A balancing robot stays up only while its tyres grip. Each tyre carries up to 24 N on hard indoor floors and passes 0.44 N m to the ground, forwards and backwards. The rolling diameter is fixed at 67 mm.

The rim, measured from its middle plane, is the same on both sides:
- barrel 48.8 mm in diameter;
- a rib 50.8 mm in diameter, from 7.7 to 8.9 mm;
- a flange 52 mm in diameter, from 11.6 to 13 mm.

A foam ring, 61 mm outside and 15 mm wide, fills the space over the barrel and supports the tread; there is no air pressure. On the gearbox side the nearest fixed part is 18.5 mm from the middle plane.

Labs replace worn tyres themselves, without glue. We need 6,000 a year.

Peak torque means 0.44 / 0.0335 = 13 N at the ground under 24 N, a friction of at least 0.55. Natural rubber gives that on clean hard floors and stretches enough to be fitted by hand.

The beads do the holding. Each sits in the groove between rib and flange, which is 2.7 mm wide at the barrel. I mould the bead 3.1 mm wide there, so it is squeezed by 0.4 mm. Its inside diameter is 47.8 mm, so it stretches by 1 mm onto the barrel. No glue is needed.

At the middle the tread band is 1.7 mm thick under blocks 1.1 mm high. Its inside is 61.4 mm across, just over the foam. At 26.5 mm wide, the tyre stands 0.25 mm proud of the rim on each side and stays well clear of the gearbox.

The block pattern repeats 24 times round the tyre. It is pressed in a mould with two sidewall plates and four tread segments, which draw back from the grooves. The rubber is then stripped off its core.

The part in CadQuery (millimetres):

```python
"""Tyre."""

import cadquery as cq

TYRE_D = 67
RIM_R, RIM_HALF, RIM_FLANGE = 26, 13, 1.3
BARREL_R = 24.4
BEAD_RIB_R, BEAD_RIB_Z, BEAD_RIB_W = 25.4, 8.3, 1.2
TYRE_HALF, TREAD_DEPTH, TYRE_WALL, TREAD_PITCHES = 13.25, 1, 1.8, 24
CENTRE_BLOCK = [(-2.4, -6.3), (-3.7, -5.1), (-3.7, 1.6), (-1.2, 1.6), (-0.5, 0.9), (-0.5, -2.1), (0.4, -2.9), (3.6, -2.9), (3.6, -4.2), (1.6, -6.3)]
CENTRE_SIPE = [(1.2, -5), (-1.7, -5), (-2.5, -4.2), (-2.5, -0.2), (-1.7, -0.2), (-1.7, -3.7), (-1.2, -4.2), (1.2, -4.2)]
SHOULDER_BLOCK = [(-3.8, -15), (-3.8, -8.6), (-2.6, -7.4), (2.6, -7.4), (3.8, -8.6), (3.8, -15), (0.4, -15), (0.4, -11.2), (-0.4, -11.2), (-0.4, -15)]
SHOULDER_SIPE = [(-2.5, -12), (-2.5, -9.4), (-1.8, -8.7), (1.8, -8.7), (2.5, -9.4), (2.5, -12), (1.7, -12), (1.7, -9.5), (-1.7, -9.5), (-1.7, -12)]
SHOULDER_STAGGER = 2.5  # degrees
BEAD_STRETCH, BEAD_SQUEEZE = 0.5, 0.4  # drawn free: each bead is stretched onto the barrel and squeezed between rib and flange


def turned(section):
    """A half section (radius, z) revolved about z."""
    return section.close().revolve(360, (0, 0, 0), (0, 1, 0))


def tyre_body():
    crown, inside, bead = TYRE_D / 2, TYRE_D / 2 - TREAD_DEPTH - TYRE_WALL, RIM_HALF - RIM_FLANGE
    toe, heel, seat = BEAD_RIB_Z + (BEAD_RIB_W - BEAD_SQUEEZE) / 2, bead + BEAD_SQUEEZE / 2, BARREL_R - BEAD_STRETCH
    upper = [(RIM_R + 0.1, RIM_HALF - 0.2), (RIM_R + 0.1, heel), (seat, heel - 0.1), (seat, toe), (BEAD_RIB_R, toe), (RIM_R + 1.2, 10.8)]
    lower = [(r, -z) for r, z in upper[::-1]]
    return turned(
        cq.Workplane("XZ")
        .moveTo(crown - 0.4, -10.5)
        .threePointArc((crown, 0), (crown - 0.4, 10.5))
        .threePointArc((crown - 1.1, 12.2), (crown - 2.8, 13.1))
        .threePointArc((crown - 5, TYRE_HALF), upper[0])
        .polyline(upper)
        .threePointArc((inside - 1.4, 10.9), (inside - 0.3, 9))
        .threePointArc((inside, 0), (inside - 0.3, -9))
        .threePointArc((inside - 1.4, -10.9), lower[0])
        .polyline(lower)
        .threePointArc((crown - 5, -TYRE_HALF), (crown - 2.8, -13.1))
        .threePointArc((crown - 1.1, -12.2), (crown - 0.4, -10.5))
    )


def tread_floor():
    """The floor of the grooves, which run out over the shoulders."""
    floor = TYRE_D / 2 - TREAD_DEPTH
    half = [(floor - 0.1, 6.8), (floor - 0.45, 10.5), (floor - 2, 14), (BARREL_R - 1, 14)]
    return turned(cq.Workplane("XZ").polyline([*half, *[(r, -z) for r, z in half[::-1]]]))


pitch = cq.Workplane()
for outline, sipe, stagger in ((CENTRE_BLOCK, CENTRE_SIPE, 0), (SHOULDER_BLOCK, SHOULDER_SIPE, SHOULDER_STAGGER)):
    for side in (1, -1):
        block = (
            cq.Workplane("YZ", origin=(RIM_R, 0, 0))
            .polyline([(-side * along, side * across) for along, across in outline]).close()
            .polyline([(-side * along, side * across) for along, across in sipe]).close()
            .extrude(TYRE_D / 2 - RIM_R + 1)
            .rotate((0, 0, 0), (0, 0, 1), side * stagger)
        )
        pitch = pitch.union(block)
pitch = pitch.cut(tread_floor()).intersect(tyre_body())

tyre = tyre_body().intersect(tread_floor())
lugs = pitch.solids().vals()
tread = [lug.rotate(cq.Vector(0, 0, 0), cq.Vector(0, 0, 1), k * 360 / TREAD_PITCHES) for k in range(TREAD_PITCHES) for lug in lugs]

result = cq.Workplane(obj=tyre.solids().val().fuse(*tread, glue=True))
```
